- The part of a prosthetic finger between knuckle and middle joint; 80 a year.
- Datum: knuckle axis y; the fingertip lies toward −x, the back of the hand toward +z.
- Two steel levers, 1.2 mm thick, lie at 6.55 to 7.75 mm on each side of the middle. They carry the knuckle's torque to a 3 mm pin, 16 long, at x = −37. The segment must hold them in line.
- A knuckle housing 10 mm wide stands between the levers. It reaches 7.7 mm ahead of the axis and 14.5 mm below it. The segment closes round it by 90 degrees, and the housing's lower front corner, which has a 2 mm bevel, then passes through the segment at 15.6 mm from the axis.
- Two links, 1.2 mm thick, start at 5.15 mm from the middle. They cross from above the knuckle to below the pin.
- The fingertip's tongue, 7.4 mm wide, turns on the pin by 100 degrees. Below the pin it has a lug 9.7 mm wide, which holds the front ends of the links.
- Separate side panels close the flanks after assembly.
- Neighbouring fingers stand 22.8 mm apart.
- Household use, with grit and splashes.

Because the levers carry the torque, this piece only has to keep them parallel, guide the moving parts and look like a finger. PA12 does that lightly. Powder printing forms the crossing passages inside without tooling, and it needs no supports in them.

Each end is a fork. The knuckle fork is 13.1 mm wide inside, up to the levers' inner faces. The middle fork leaves 8.0 mm for the 7.4 mm tongue, 0.3 a side, which suits a printed face that moves. Sloping ways let the links pass and also let the segment slide on over them.

The levers lie in beds with 0.15 mm round their edges and 0.1 mm at their faces for glue. The flanks are open near the knuckle, so that levers and shaft go in, and are stepped to seat the panels. At the middle joint the skin closes over the levers.

The pin's bore is reamed through both cheeks in line, 0.08 mm under the pin, so it grips. The pin ends lie sunk. With its panels the segment is at most 21.6 mm wide, which clears the next finger.

The part in build123d (millimetres):

```python
"""First segment. A frame with a fork at each end, bonded on the two steel levers that carry its load; the knuckle axis is y, the finger points along -x."""

import functools
import math
from build123d import *

OPEN = 7  # an open finger stands this far above the palm's line
FIRST_L = 37  # knuckle to middle joint
LINK_Y = 5.15
FORK_Y = 6.55  # inner face of the knuckle fork
TONGUE_Y = 3.7
RUN = 0.3  # play beside a sintered face that moves
SEAM = 0.55
MIDDLE_PIN = 3
PRESS = 0.08  # the pin is this much larger than its reamed hole in nylon; it is also bonded in the levers' eyes
HEEL_R = 4.25
FIRST_ROWS = [(7, 8.4, 7, -7.4, 10.8, 7, 3.4), (-3, 8.2, -3, -7.6, 10.4, 6, 3.3), (-12, 7.6, -12, -8, 9.8, 4.4, 3.2), (-19, 7.3, -19, -8.4, 9.5, 3.5, 3.2), (-28, 7.2, -28, -8.2, 9.3, 3.5, 3.2),
              (-33, 7.1, -33, -7, 9.2, 3.7, 3.1), (-37, 6.5, -37, -5.8, 9, 3.9, 3), (-40, 5.4, -40, -4.8, 8.5, 3.9, 2.9), (-42, 3.4, -42, -3.1, 7.2, 3.4, 2.8), (-42.9, 0.9, -42.9, -0.8, 5.3, 3, 3)]  # at the middle joint the skin stays wide enough to close over the levers
FIRST_CREST = [(-11, 8.2, -11, 3, 7.3, 4.5, 3), (-15, 8.3, -15, 3, 7, 4.5, 3), (-17, 8.4, -17, 3, 5.7, 4.2, 3), (-19.5, 8.5, -19.5, 3, 4, 4, 3), (-27, 8.5, -27, 3, 4, 4, 3),
               (-29.5, 8.5, -29.5, 3, 4.9, 4, 3), (-32, 8.5, -32, 3, 5.7, 4.2, 3), (-35, 8.3, -35, 3, 5.6, 4.5, 3), (-38, 6.9, -38, 2.5, 5.2, 4.5, 3), (-40, 4.6, -40, 2, 4.8, 4.5, 3)]
FORK_BACK = -12  # rear edge of the first segment's roof
FORK_SIDE = [(-46, 10, 0), (FORK_BACK - 0.6, 10, 0), (FORK_BACK + 0.6, 6.2, 0.6), (-4, 7.4, 20), (3.6, 7.3, 1.2), (5.7, 2.5, 6), (5.7, -2.5, 6), (1.5, -7.2, 5), (-10, -9.4, 0), (-46, -9.4, 0)]
PANEL_SIDE = [(-28, 9, 0), (-28.4, 5.5, 3), (-31, 2, 3), (-30.6, -2.4, 2), (-14, -2.8, 0), (3.2, -3.1, 1.5), (4.2, 0, 3), (3.4, 3.1, 1), (-12.8, 3.1, 2), (-15.6, 5.9, 3), (-19, 6.9, 1.5), (-19.6, 9, 0)]
PANEL_Y = 4.5  # the side panels wrap up to here
NOTCH_X = -35
LINK_WAY = [(-10, 6.7, 0), (-12.5, 6.7, 2), (-30, -0.2, 0), (-34.4, -1.7, 0), (-37, -3.1, 3), (-44, -2.1, 0), (-44, -12, 0), (-33, -12, 0), (-22.4, -7.45, 0), (-17.6, -7.45, 0), (-17.6, -12, 0), (-10, -12, 0)]  # its floor lets the link's front eye through, as the segment slides on
BELLY_SIDE, BELLY_RISE = [(-17.6, -5.6, 1), (-27, -5.6, 2), (-27, -10, 0), (-17.6, -10, 0)], 0.6  # a raised plate under the first segment
EAR_X = (7.4, 9)  # an ear on each side of the knuckle housing stops the opening finger: the levers land on it
EAR_Z = (-5.6, -1.2)
LEVER_T, LEVER_Y, LEVER_R, LEVER_BED = 1.2, FORK_Y, 3.5, 0.15
LEVER_OUT = LEVER_Y + LEVER_T
LEVER_EYE, LEVER_TAIL = 2.3, 8.7  # radius round the middle pin; reach behind the shaft
STOP_PAST = 1  # degrees past open, where the levers meet the ears


def turned(point, degrees):
    """A point (x, z) turned about y, the way a finger closes."""
    c, s = math.cos(math.radians(degrees)), math.sin(math.radians(degrees))
    return point[0] * c - point[1] * s, point[0] * s + point[1] * c


def outline(corners, plane=Plane.XY):
    """A flat face from corners (u, v, radius)."""
    edges, ends = [], []
    for before, corner, after in zip([corners[-1], *corners], corners, [*corners[1:], corners[0]]):
        p, radius = Vector(*corner[:2]), corner[2] if len(corner) > 2 else 0
        a, b = (Vector(*before[:2]) - p).normalized(), (Vector(*after[:2]) - p).normalized()
        half = math.acos(a.dot(b)) / 2
        ends.append((p + a * radius / math.tan(half), p + (a + b).normalized() * radius * (1 / math.sin(half) - 1), p + b * radius / math.tan(half)) if radius else (p, p, p))
    for this, after in zip(ends, [*ends[1:], ends[0]]):
        if this[0] != this[2]:
            edges.append(Edge.make_three_point_arc(*this))
        if (after[0] - this[2]).length > 1e-6:
            edges.append(Edge.make_line(this[2], after[0]))
    return plane * Face(Wire(edges))


def across(side, y0, y1):
    """A side view (x, z), drawn out from y0 to y1."""
    face = side if isinstance(side, Face) else outline(side)
    return Solid.extrude(Plane.XZ.offset(-y0) * face, (0, y1 - y0, 0))


def block(x0, x1, y0, y1, z0, z1):
    return Solid.make_box(abs(x1 - x0), abs(y1 - y0), abs(z1 - z0), Plane((min(x0, x1), min(y0, y1), min(z0, z1))))


def rod(d, start, end):
    way = Vector(end) - Vector(start)
    return Solid.make_cylinder(d / 2, way.length, Plane(start, z_dir=way))


def pin_y(d, at, y0, y1):
    return rod(d, (at[0], y0, at[1]), (at[0], y1, at[1]))


def both_sides(shape):
    return [shape, shape.mirror(Plane.XZ)]


def even(rows, count):
    """Rows at even steps, on curves that pass through the given ones and never overshoot them."""
    steps = [max(abs(v - u) for u, v in zip(a, b)) for a, b in zip(rows, rows[1:])]
    rates = [[(v - u) / h for u, v in zip(a, b)] for a, b, h in zip(rows, rows[1:], steps)]
    slopes = [rates[0], *([2 * p * q / (p + q) if p * q > 0 else 0 for p, q in zip(a, b)] for a, b in zip(rates, rates[1:])), rates[-1]]
    out = []
    for i in range(count):
        s, k = i * sum(steps) / (count - 1), 0
        while k < len(steps) - 1 and s > steps[k]:
            s, k = s - steps[k], k + 1
        t, h = s / steps[k], steps[k]
        out.append([(1 + 2 * t) * (1 - t) ** 2 * a + t * (1 - t) ** 2 * h * p + t * t * (3 - 2 * t) * b + t * t * (t - 1) * h * q for a, b, p, q in zip(rows[k], rows[k + 1], slopes[k], slopes[k + 1])])
    return out


def round_section(row, angle, grow=0.0):
    """The point of a limb's section at that angle from its second point."""
    xa, za, xb, zb, half, full_a, full_b = row
    a, b, c, s = Vector(xa, 0, za), Vector(xb, 0, zb), math.cos(angle), math.sin(angle)
    full = full_b if c > 0 else full_a
    reach = (abs(c) ** full + abs(s) ** full) ** (-1 / full)
    return (a + b) / 2 + (b - a).normalized() * ((b - a).length / 2 + grow) * c * reach + Vector(0, (half + grow) * s * reach, 0)


def closed_curve(points):
    return Wire([Edge.make_spline(points, periodic=True, parameters=list(range(len(points) + 1)))])


def limb(rows, grow=0.0, count=22):
    """A smooth solid through limb rows."""
    return Solid.make_loft([closed_curve([round_section(row, k * math.pi / 12, grow) for k in range(24)]) for row in even(rows, count)])


def grown(side, by):
    return Face(outline(side).outer_wire().offset_2d(by))


def along_x(section, x0, x1):
    return Solid.extrude(outline(section, Plane.YZ.offset(x0)), (x1 - x0, 0, 0))


@functools.cache
def first_skin():
    with BuildPart() as skin:
        add(limb(FIRST_ROWS))
        add(limb(FIRST_CREST, count=26))
        add(across(FORK_SIDE, -12, 12), mode=Mode.INTERSECT)
    return skin.part


def panel_floor(lift):
    """The core of the first segment, on which the side panels lie."""
    half = [(LEVER_OUT + lift, -9), (LEVER_OUT + lift, LEVER_R + 0.75 + lift), (PANEL_Y - 1, 5.8 + lift)]
    with BuildPart() as floor:
        add(along_x([*half, *((-y, z) for y, z in half[::-1])], -34, 8))
        add(block(FORK_BACK - 1 - lift, 8, -LEVER_OUT - lift, LEVER_OUT + lift, -9, 9))
    return floor.part


def panel_rim(play):
    """The end of a fork's cheek: it is open for the lever to go in, and the panel's rim closes it."""
    return block(0, 8, -12, -LEVER_Y, -LEVER_R - play, LEVER_R + play)


def link_ways():
    return both_sides(across(LINK_WAY, LINK_Y - RUN, FORK_Y))


def lever_side():
    """From the eye round the middle pin to the tail, which lies flat on the knuckle housing's ear at the stop."""
    on_ear = lambda x, up, radius: (*turned((x, EAR_Z[1] + up), OPEN + STOP_PAST), radius)
    nose = -FIRST_L - LEVER_EYE
    return [(3, LEVER_R, 4), (-6, LEVER_R, 20), (nose, LEVER_EYE, LEVER_EYE), (nose, -LEVER_EYE, LEVER_EYE), (-6, -LEVER_R, 20), (3, -LEVER_R, 3), on_ear(EAR_X[0] - 0.8, 0, 1), on_ear(LEVER_TAIL, 0, 0), on_ear(LEVER_TAIL, 2.2, 1)]


middle = (-FIRST_L, 0)
with BuildPart() as segment:
    add(first_skin())
    add(limb(FIRST_ROWS, BELLY_RISE) & across(BELLY_SIDE, -12, 12))
    add([side - panel_floor(0) for side in both_sides(across(grown(PANEL_SIDE, SEAM), PANEL_Y - SEAM, 12))], mode=Mode.SUBTRACT)  # beds of the side panels
    add(block(FORK_BACK, 8, -FORK_Y, FORK_Y, -10, 10), mode=Mode.SUBTRACT)  # knuckle fork
    add(across([(-10, 6.6), (-15.6, 6.6, 2), (-18, 1, 6), (-17, -10), (-10, -10)], -LINK_Y - 0.2, LINK_Y + 0.2), mode=Mode.SUBTRACT)  # room for the knuckle housing's lower front corner, as the finger closes
    add(link_ways(), mode=Mode.SUBTRACT)
    add(both_sides(across(grown(lever_side(), LEVER_BED), LEVER_Y - 0.1, LEVER_OUT + 0.1)), mode=Mode.SUBTRACT)  # beds of the levers, which run on under the skin to the middle pin
    add(both_sides(panel_rim(LEVER_BED)), mode=Mode.SUBTRACT)
    add([pin_y(2 * (HEEL_R + RUN), middle, -TONGUE_Y - RUN, TONGUE_Y + RUN), across([(-46, 10), (NOTCH_X, 10), (NOTCH_X, 3.4), (-29.6, 2.9, 2), (-27.4, -2.5), (-27.4, -10), (-46, -10)], -TONGUE_Y - RUN, TONGUE_Y + RUN)], mode=Mode.SUBTRACT)  # middle fork and its notch
    add(across([(-44, -2.1), (-36, -3.4, 0), (-32, -1, 1), (-27.6, -2, 3), (-26.6, -10), (-44, -10)], -LINK_Y, LINK_Y), mode=Mode.SUBTRACT)  # room for the tip's lug
    add(pin_y(MIDDLE_PIN - PRESS, middle, -10, 10), mode=Mode.SUBTRACT)
    add(both_sides(pin_y(3.7, middle, LEVER_OUT, 10)), mode=Mode.SUBTRACT)  # the pin lies sunk

result = segment.part
```
